This case of a rainproof pocket compass (4,000 a year) carries every other part; heights run from its resting face, radii from its centre, and the lid's hinge is at 90°. Inside lie a 51.6 mm scale at height 5, a turning 63 mm ring at 14.2, an index ring at 17.3 and a 65.5 x 1.5 mm window at 19.8 under a split ring; an 8 mm spindle passes the floor, its 5 mm wide lever stopping 92° each way from 180° with 49 N at radius 15, an 8 mm adjuster enters at 127°, height 12, with an M2 screw at radius 37, and a lock pin at 142°, radius 36.5, works a lever to the centre. The lid's 2.5 mm pin (790 N) lies 38.3 behind, height 23, the sight's 2 mm pin (330 N) 38.3 in front, height 23.5, and tripod jaws 2.5 mm thick bite 1 mm into both sides at 13.7.

So many seats on one axis suit a single moulding, in 30% glass-filled PBT for stiff hinge eyes. The well steps outwards as it rises, so scale, ring, index ring and window all drop in from above. Pockets from below core the thick corners and leave an outer wall of about 2 mm, but only 1.2 mm where they pass behind the tripod slots.

Moulding alone won't hold the ring's fit, so its race is milled to 63.1 mm, 0.1 mm over the ring. The window's split ring needs an undercut, which is milled too. The spindle's boss is 4.1 mm long, with a lead-in for a seal.

The lid's knuckle has a heel 5 mm below the pin to stop the lid; a shorter heel would raise the pin's load. Two 3 mm pegs stop the lever, at 24 MPa with 49 N. The tripod slots narrow inwards from 3.3 to 2.8 mm, which gives them draft and still admits the jaws.

The part in CadQuery (millimetres):

```python
"""Body."""

from math import asin, cos, degrees, radians, sin, tan

import cadquery as cq

WIDTH, LENGTH, CORNER_R, DRAFT = 70, 71, 40, 2
BOTTOM, FLOOR, LEDGE, SEAT, RIM = 2.5, 5, 14.2, 17.3, 23  # heights
WELL_R, RACE_R, MOUTH_R, GROOVE_R = 26.2, 31.55, 33, 33.6
WALL = 2.5
EDGE = 0.5
TRIPOD_Y, TRIPOD_Z, TRIPOD_H, TRIPOD_DEEP = 1, 13.7, 3.4, 1.2
NAIL_ARC, NAIL_H, NAIL_DEEP = 26, 2.2, 1.3
FOOT_R, ROOF, HIGH_ROOF = WELL_R + 3.3, LEDGE - WALL, RIM - 3.3
CORING = [  # pockets in the underside: inner radius, inset from the outline, middle, arc, foot, roof
    *[(FOOT_R, 2.4, corner + k * 34.5, 17 if k else 44, BOTTOM, ROOF) for corner in (45, 225, 315) for k in (-1, 0, 1)],
    *[(MOUTH_R + 1, 2.7, corner, 42, ROOF, HIGH_ROOF) for corner in (45, 225, 315)],
    *[(FOOT_R, 2.4, middle, arc, BOTTOM, roof) for middle, arc, roof in ((104, 24, ROOF), (133, 24, 6.3), (163, 30, ROOF))],
    *[(MOUTH_R + 1, 2.7, middle, arc, BOTTOM, HIGH_ROOF) for middle, arc in ((115.5, 5), (152, 7))],
]
HINGE_Y = 38.3
HINGE_R = 2.6
HINGE_SPLIT = 8.6
STOP_HEEL = 5
LID_PIN_D = 2.5
PIN_D = 2
SIGHT_Y = -38.3
SIGHT_Z = 23.5
LUG_R = 2.5
INNER_LUG = (1.7, 6.1)
OUTER_LUG = (12.4, 15.4)
GLASS_Z = 19.8
GLASS_T = 1.5
CLIP_T = 0.8
CLIP_GROOVE = 0.9
KEY_W, KEY_H = 2.4, 1
ADJUSTER_AT, ADJUSTER_D, SCREW_R = 127, 8, 37
MODULE = 0.5
PINION_TEETH = 10
TOOTH_DEEP = 1.1
TIP_CLEAR = 0.3
SCREW_D = 2
SCREW_SINK = 3
INSERT_D, INSERT_L = 3, 3  # M2 heat-set insert
PINION_D = MODULE * (PINION_TEETH + 2)
ADJUSTER_Z = LEDGE + TOOTH_DEEP - TIP_CLEAR - PINION_D / 2
SCALE_R, SCALE_T = 25.8, 0.5
SCALE_KEY_R = 24
SCALE_KEY_D = 3
GLUE_R, GLUE_LINE = (9, 22), 0.1  # the scale's glue lies in this recess, so that the scale bears on the bare floor
SPINDLE_BORE = 8
BEARING_D = 11
BEARING_TOP = 6.2
THRUST_D, END_FLOAT = 14.6, 0.2  # a pressed lever lands on this boss long before the needle meets the glass
HANDLE_Z = 0.3
HANDLE_T = 1.6
HANDLE_W = 5
PEG_R, PEG_D, SWING = 15, 3, 92
THRUST_Z = HANDLE_Z + HANDLE_T + END_FLOAT
LOCK_AT = 142
BUTTON_R = 36.5
BUSH_D = 4.6
PASSAGE_W = 3.3
FULCRUM_Z = 12.5
PUSHER_D = 2
PACKING_Z = 14.5
PACKING_D = 3.6
WASHER_Z = 15.8
FULCRUM_R = 27.5
PASSAGE_Z, PASSAGE_D, PASSAGE_SLANT, PASSAGE_DEEP = 11, 3.2, 25, 6.2
PLAY = 0.2
KEY_PLAY = 0.04


def polar(r, angle):
    return r * cos(radians(angle)), r * sin(radians(angle))


def outline(inset=0, corner=4):
    """The case in plan: four flats and four round corners."""
    return (
        cq.Sketch()
        .circle(CORNER_R - inset)
        .rect(WIDTH - 2 * inset, LENGTH - 2 * inset, mode="i")
        .vertices()
        .fillet(corner)
    )


def tapered(inset, height, angle):
    """The outline drawn up (or down) from z = 0, narrowing as it goes."""
    draw = abs(height) * tan(radians(angle))
    end = outline(inset + draw, 4 - draw).moved(cq.Location((0, 0, height)))
    return cq.Workplane("XY").placeSketch(outline(inset), end).loft(ruled=True)


def wedge(middle, arc, height, angle=0):
    """A sector about z, with draft on its two cheeks."""
    slip = height * tan(radians(angle)) / sin(radians(arc / 2))
    corners = [(*polar(2 * CORNER_R, middle + way * arc / 2), 0) for way in (-1, 1)]
    plan = cq.Wire.makePolygon([(0, 0, 0), *corners], close=True)
    return cq.Workplane(obj=cq.Solid.extrudeLinear(plan, [], cq.Vector(*polar(slip, middle), height)))


def turned(*profile):
    """A solid of revolution about z from (radius, z) corners."""
    return cq.Workplane("XZ").polyline(profile).close().revolve(360, (0, 0, 0), (0, 1, 0))


def core_pin(r, inset, middle, arc, height, angle=1):
    """Tapering core between a radius and the outline."""
    draw = height * tan(radians(angle))
    hub = turned((0, 0), (r, 0), (r + draw, height), (0, height))
    return tapered(inset, height, angle).intersect(wedge(middle, arc, height, angle)).cut(hub)


def rod(d, length):
    return turned((0, 0), (d / 2, 0), (d / 2, length), (0, length))


def tube(outside, bore, length):
    return turned((bore / 2, 0), (outside / 2, 0), (outside / 2, length), (bore / 2, length))


def drilled(d, deep):
    return turned((0, 0), (d / 2, 0), (d / 2, deep), (0, deep + 0.3 * d))


def counterbore(d, bore_d, bore_deep, deep):
    """A stepped hole that goes down from z = 0."""
    return turned((0, -deep), (d / 2, -deep), (d / 2, -bore_deep), (bore_d / 2, -bore_deep), (bore_d / 2, 0), (0, 0))


def lead_in(d):
    """Eases an O-ring into a bore whose mouth lies on z = 0."""
    return turned((0, 0), (d / 2 + 0.3, 0), (d / 2 - 0.3, 1.2), (0, 1.2))


def aimed(tool, origin, axis):
    """Moves a tool to an origin and turns its z along an axis."""
    return tool.val().moved(cq.Location(cq.Plane(origin, normal=axis)))


def lug(span, y, z, r, *foot):
    """A hinge lug between two x: a half round about (y, z) on a foot of (y, z) corners, with draft on its cheeks."""
    side = cq.Workplane("YZ").moveTo(y - r, z).threePointArc((y, z + r), (y + r, z))
    for corner in foot:
        side = side.lineTo(*corner)
    lean = 15 * tan(radians(0.6))
    cheeks = (
        cq.Workplane("XZ")
        .polyline([(span[0], z + 3), (span[0], z), (span[0] + lean, z - 15),
                   (span[1] - lean, z - 15), (span[1], z), (span[1], z + 3)])
        .close()
        .extrude(LENGTH, both=True)
    )
    return side.close().extrude(WIDTH, both=True).intersect(cheeks)


def both_sides(span):
    return span, (-span[1], -span[0])


def pin_hole(y, z, d):
    return cq.Workplane("YZ", origin=(0, y, z)).circle(d / 2).extrude(20, both=True)


PEG_AT = SWING + degrees(asin((HANDLE_W + PEG_D) / 2 / PEG_R))


def tripod_slot():
    """Takes one jaw of the ball-and-socket tripod mount."""
    return (
        cq.Workplane("YZ", origin=(WIDTH / 2 - 0.3 - TRIPOD_DEEP, TRIPOD_Y + 0.3 + LENGTH / 2, TRIPOD_Z))
        .rect(LENGTH, TRIPOD_H - 0.6)
        .workplane(offset=0.3 + TRIPOD_DEEP)
        .rect(LENGTH + 0.6, TRIPOD_H)
        .loft(ruled=True)
    )


def nail_notch(middle):
    ring = tube(2 * (CORNER_R + 1), 2 * (CORNER_R - NAIL_DEEP), NAIL_H + 1)
    return ring.intersect(wedge(middle, NAIL_ARC, NAIL_H + 1)).translate((0, 0, RIM - NAIL_H))


body = tapered(0, BOTTOM - RIM, DRAFT).translate((0, 0, RIM)).faces("|Z").edges().fillet(EDGE)
for middle in (225, 315):
    body = body.cut(nail_notch(middle))
body = body.cut(tripod_slot()).cut(tripod_slot().mirror("YZ"))

# Knuckle of the lid's hinge, whose heel stops the lid, and the lugs of the long sight
back, front = LENGTH / 2 - 1, 1 - LENGTH / 2
body = body.union(lug((-HINGE_SPLIT, HINGE_SPLIT), HINGE_Y, RIM, HINGE_R,
                      (HINGE_Y + HINGE_R, RIM - STOP_HEEL), (back, RIM - STOP_HEEL - 2), (back, RIM)))
hollows = (  # core the heel
    cq.Workplane("XY")
    .pushPoints([(-HINGE_SPLIT / 2 + 0.5, HINGE_Y - 0.8), (HINGE_SPLIT / 2 - 0.5, HINGE_Y - 0.8)])
    .rect(5, 3.4)
    .extrude(RIM - 3, taper=1)
)
body = body.cut(hollows)
for span, toe in ((OUTER_LUG, 12.5), (INNER_LUG, 16)):
    for side in both_sides(span):
        body = body.union(lug(side, SIGHT_Y, SIGHT_Z, LUG_R,
                              (SIGHT_Y + LUG_R, RIM), (front, RIM), (front, toe), (SIGHT_Y - LUG_R, SIGHT_Z - 2)))
for way in (1, -1):
    body = body.cut(rod(2.8, 0.3).translate((way * sum(INNER_LUG) / 2, SIGHT_Y, SIGHT_Z + LUG_R - 0.3)))  # ejector pads

# Well, with the ledges of the azimuth ring and the zero ring
body = body.cut(turned((0, FLOOR), (SCALE_R + 0.15, FLOOR), (WELL_R, LEDGE), (RACE_R, LEDGE), (RACE_R, SEAT),
                       (MOUTH_R - 0.1, SEAT), (MOUTH_R, RIM - 0.3), (MOUTH_R + 0.3, RIM), (0, RIM)))
body = body.cut(
    cq.Workplane("XY", origin=(0, -RACE_R, SEAT - KEY_H - PLAY))
    .box(KEY_W + PLAY, 2.5, KEY_H + PLAY, centered=(True, True, False))
)

# Bearing of the spindle, its thrust boss, and the peg and glue recess of the clinometer scale
body = (
    body.union(rod(THRUST_D, FLOOR - THRUST_Z).translate((0, 0, THRUST_Z)))
    .union(rod(BEARING_D, BEARING_TOP - THRUST_Z).translate((0, 0, THRUST_Z)))
    .cut(lead_in(SPINDLE_BORE).translate((0, 0, THRUST_Z)))
    .cut(rod(SPINDLE_BORE, BEARING_TOP).translate((0, 0, THRUST_Z)))
    .union(rod(SCALE_KEY_D - KEY_PLAY, SCALE_T).translate((0, -SCALE_KEY_R, FLOOR)))
    .cut(tube(2 * GLUE_R[1], 2 * GLUE_R[0], GLUE_LINE).translate((0, 0, FLOOR - GLUE_LINE)))
)

# Slot, fulcrum and bore of the needle lock
for r0, z in ((WELL_R - 1, FULCRUM_Z), (FULCRUM_R, PASSAGE_Z)):
    slot = (
        cq.Workplane("XY", origin=(r0, 0, z))
        .box(MOUTH_R - 0.3 - r0, PASSAGE_W, SEAT - z, centered=(False, True, False))
        .rotate((0, 0, 0), (0, 0, 1), LOCK_AT)
    )
    body = body.cut(slot)
pusher_r = (PUSHER_D + PLAY) / 2
body = body.cut(
    turned((0, PASSAGE_Z - 1), (pusher_r, PASSAGE_Z - 1), (pusher_r + 0.12, RIM), (0, RIM))
    .translate((*polar(BUTTON_R, LOCK_AT), 0))
)
body = body.cut(
    counterbore(PACKING_D, BUSH_D, RIM - WASHER_Z, RIM - PACKING_Z).translate((*polar(BUTTON_R, LOCK_AT), RIM))
)

# Seat of the retaining screw's insert, and the mouth of the adjuster's bore
body = body.cut(
    counterbore(INSERT_D, 2 * SCREW_D, SCREW_SINK, SCREW_SINK + INSERT_L + 0.3)
    .translate((*polar(SCREW_R, ADJUSTER_AT), RIM))
)
body = body.cut(aimed(lead_in(ADJUSTER_D), (*polar(CORNER_R - 0.2, ADJUSTER_AT), ADJUSTER_Z), (*polar(-1, ADJUSTER_AT), 0)))

# Underside: foot ring, stops of the rear lever, and pockets that core the wall
body = body.union(turned((WELL_R + 0.1, 0), (FOOT_R - 0.1, 0), (FOOT_R, BOTTOM), (WELL_R, BOTTOM)))
for way in (1, -1):
    body = body.union(rod(PEG_D, BOTTOM - EDGE).translate((*polar(PEG_R, 180 + way * PEG_AT), EDGE)))
for r, inset, middle, arc, foot, roof in CORING:
    body = body.cut(core_pin(r, inset, middle, arc, roof - foot).translate((0, 0, foot)))

body = body.cut(rod(2 * GROOVE_R, CLIP_GROOVE).translate((0, 0, GLASS_Z + GLASS_T + CLIP_T - CLIP_GROOVE)))
body = body.cut(pin_hole(HINGE_Y, RIM, LID_PIN_D)).cut(pin_hole(SIGHT_Y, SIGHT_Z, PIN_D))
body = body.cut(rod(SCREW_D + PLAY, RIM - ADJUSTER_Z).translate((*polar(SCREW_R, ADJUSTER_AT), ADJUSTER_Z)))
body = body.cut(aimed(rod(ADJUSTER_D, 20), (*polar(WELL_R - 2, ADJUSTER_AT), ADJUSTER_Z), (*polar(1, ADJUSTER_AT), 0)))
run, drop = cos(radians(PASSAGE_SLANT)), sin(radians(PASSAGE_SLANT))
body = body.cut(aimed(  # passage of the lift lever
    drilled(PASSAGE_D, PASSAGE_DEEP),
    (*polar(MOUTH_R - 3 * run, LOCK_AT), FULCRUM_Z + 0.35 + 3 * drop),
    (*polar(run, LOCK_AT), -drop),
))

result = body
```
